- Holds two bearings apart in a robot's wrist, and fixes them along the axis, so that a hollow gear shaft cannot shift either way.
- Datum: z = 0 at the first bend of the wrist.
- Bearings: 80 by 91 by 5, at z = 42 to 47 and z = 87 to 92. The outer rings, outside 86.4 mm, stand still with this part; the inner rings turn.
- Around it: a steel bore of 91.01 mm. Three 6 mm dowels come in through that wall at z = 81, 120° apart, to a radius of 41.7 mm. Screws end at radius 45.6 between them.
- Within it: the gear shaft, 80 mm across, turning.
- Gear thrust: about 470 N at peak, from either end.
- Greased and closed; 300 a year.

Thrust can come from either side, so a plain spacer floating between the bearings would not do. This sleeve is pinned: three reamed 6 mm holes at z = 81 take the dowels, which share 470 N with ease.

It is 40 mm long, to fill the space between the outer rings. Each end is cut back by 1 mm inside 86.6 mm, so it touches the still rings and never the turning ones. The bore of 81.2 mm leaves 0.6 mm all round the shaft.

Outside, 90.94 mm slides into the 91.01 mm bore and keeps the sleeve square. From z = 75 onward I reduce it to 90 mm. That clears the screw ends, and any burr raised at the cross holes.

C45 hollow bar suits it: turned, then reamed in a jig. Steel also grows with heat at the same rate as the bearings and the bore around it.

CAD program (build123d, mm):

```python
"""Idler sleeve."""

import math
from collections import namedtuple
from build123d import *

def polar(radius, angle, centre=(0, 0)):
    return centre[0] + radius * math.cos(math.radians(angle)), centre[1] + radius * math.sin(math.radians(angle))


def facing(origin, normal, across=None):
    """A place on a face, with Z out of the metal."""
    return Plane(origin, x_dir=across, z_dir=normal).location


Holes = namedtuple("Holes", "places d depth kind", defaults=("drill",))
PITCH = {3: 0.5, 4: 0.7, 5: 0.8, 6: 1, 8: 1.25, 10: 1.5, 12: 1.75, 14: 2, 16: 2, 20: 2.5}
COUNTERSINK = 12  # ISO 10642 M5, set 0.4 under a round face
IDLER_SLEEVE = [(43.3, 47), (45.47, 47, 0.3), (45.47, 74), (45, 75), (45, 87), (43.3, 87), (43.3, 86), (40.6, 86), (40.6, 48), (43.3, 48)]
SOCKET_SCREW_AT = 81
HAND_DOWELS = range(60, 360, 120)


def radial(radius, z, angles):
    return [facing((*polar(radius, a), z), (*polar(1, a), 0)) for a in angles]


IDLER_SLEEVE_HOLES = [Holes(radial(45, SOCKET_SCREW_AT, HAND_DOWELS), 6, 6, "ream")]


def chamfered(profile):
    """The corners of a closed profile; (r, z, c) is a corner that is broken by c."""
    points = []
    for k, (r, z, *size) in enumerate(profile):
        for other in (profile[k - 1], profile[(k + 1) % len(profile)]) if size else ():
            t = size[0] / math.dist((r, z), other[:2])
            points.append((r + (other[0] - r) * t, z + (other[1] - z) * t))
        if not size:
            points.append((r, z))
    return points


def half_section(profile):
    """The sketch of a closed profile (radius, z)."""
    return Face(Wire.make_polygon([(r, 0, z) for r, z in chamfered(profile)]))


def revolved(profile):
    return Solid.revolve(half_section(profile), 360, Axis.Z)


def hole_profile(holes):
    r, depth, point = holes.d / 2, holes.depth, math.tan(math.radians(31))
    if holes.kind == "tap":
        core, drilled = r - PITCH[holes.d] / 2, depth + 3 * PITCH[holes.d]
        return [(0, 1), (r, 1), (r, -depth), (core, -depth), (core, -drilled), (0, -drilled - core * point)]
    if holes.kind == "sunk":
        return [(0, 1), (COUNTERSINK / 2 + 1, 1), (r, r - COUNTERSINK / 2), (r, -depth), (0, -depth - r * point)]
    return [(0, 1), (r, 1), (r, -depth), (0, -depth - r * point * (holes.kind != "flat"))]


def drill(*tables):
    """Takes the holes out of the piece in hand."""
    if tables:
        add([place * revolved(hole_profile(holes)) for holes in tables for place in holes.places], mode=Mode.SUBTRACT, clean=False)


profile = IDLER_SLEEVE
holes = IDLER_SLEEVE_HOLES

with BuildPart() as piece:
    revolve(half_section(profile))
    drill(*holes)

result = piece.part
```
